At the back of a small robot sweeper a separate panel closes a window in the shell, lets out part of the fan's air, about 0.5 L/s, and frames the dust drawer. With the body's centre at floor level as datum, the window is 77.5 mm wide at its top edge, z 38.25, with corners of 3.25 mm radius there, widens downward by 0.6° a side and is open at the bottom in a wall 2.2 mm thick, whose outside is a cone of 112.5 mm radius at z 4 leaning in by 1°; the fan's outlet behind it is 37 mm wide from z 22.5 to 35.5, the drawer is 47 mm wide with its top at z 19.5, and the floor plate's top lies at z 5.6. Fingers must stay out, and 100,000 are needed a year.

The panel continues the shell's cone at the same 2.2 mm thickness, with a 0.25 mm seam round it. Behind its edge runs a flange 1.2 mm thick, which reaches 2.5 mm past the panel and is cemented inside the shell, out of sight.

Thirteen staggered columns of 2.6 mm holes cover the face. Only the middle seven lie in front of the fan's outlet, so only their 24 holes go through, 127 mm² in all. At 0.5 L/s that makes 4 m/s. The others are blind dimples, 0.9 mm deep, so the pattern stays whole.

A notch 47.6 mm wide, up to z 19.8, gives the drawer 0.3 mm at its sides and top. It is moulded in ABS, and the mould opens along the holes, so none of them needs a slide.

The model, in CadQuery:

```python
"""Grille."""

import math
import cadquery as cq

WALL, THIN = 1.6, 1.2
DRAFT = 0.6
SKIN_DRAFT = 1.0
PLAY = 0.2
BODY_R = 112.5
SKIRT_Z = 4.0
SIDE_T = 2.2
GRILLE_W, GRILLE_Z, GRILLE_CORNER, GRILLE_LAP = 77.0, 38.0, 3.0, 2.5
VENT_COLUMNS, OPEN_COLUMNS, VENT_D, VENT_PITCH, VENT_RISE, VENT_Z = 13, 7, 2.6, 5.4, 4.0, 28.5
PLATE_Z = SKIRT_Z + WALL
DRAWER_W = 47.0
DRAWER_Z = 19.5


def lean(height, draft=DRAFT):
    return abs(height) * math.tan(math.radians(draft))


def drum(inset):
    """The cone of the side wall, so far inside its face."""
    r = BODY_R - inset
    cone = cq.Solid.makeCone(r + lean(SKIRT_Z, SKIN_DRAFT), r - lean(60 - SKIRT_Z, SKIN_DRAFT), 60)
    return cq.Workplane(obj=cone)


def grille_outline(grow=0.0, foot=0.0):
    """The grille's outline, extruded through the rear wall."""
    half, top = GRILLE_W / 2 + grow, GRILLE_Z + grow
    return (
        cq.Workplane("YZ", origin=(-90, 0, 0))
        .polyline([(-half - lean(top - foot), foot), (half + lean(top - foot), foot), (half, top), (-half, top)])
        .close()
        .extrude(-60)
        .edges("|X").edges(">Z")
        .fillet(GRILLE_CORNER + grow)
    )


notch = DRAWER_W / 2 + 0.3
flange = (
    grille_outline(GRILLE_LAP, PLATE_Z + PLAY)
    .cut(grille_outline(-1))
    .intersect(drum(SIDE_T))
    .cut(drum(SIDE_T + THIN))
)
vents = [(column, (column * VENT_PITCH, VENT_Z + (row - (rows - 1) / 2) * VENT_RISE))
         for column in range(-(VENT_COLUMNS // 2), VENT_COLUMNS // 2 + 1) for rows in [4 - column % 2] for row in range(rows)]
dimples = (
    cq.Workplane("YZ", origin=(-BODY_R, 0, 0))
    .pushPoints([at for column, at in vents if abs(column) > OPEN_COLUMNS // 2])
    .circle(VENT_D / 2)
    .extrude(10)
    .cut(drum(0.9))
)
holes = (
    cq.Workplane("YZ", origin=(-BODY_R - 1, 0, 0))
    .pushPoints([at for column, at in vents if abs(column) <= OPEN_COLUMNS // 2])
    .circle(VENT_D / 2)
    .extrude(10)
)
drawer = (
    cq.Workplane("YZ", origin=(-BODY_R - 1, 0, 0))
    .center(0, (DRAWER_Z + 0.3) / 2)
    .rect(2 * notch, DRAWER_Z + 0.3)
    .extrude(10)
)
grille = (
    grille_outline(0, SKIRT_Z)
    .intersect(drum(0))
    .cut(drum(SIDE_T))
    .union(flange)
    .cut(dimples)
    .cut(holes)
    .cut(drawer)
)

result = grille
```
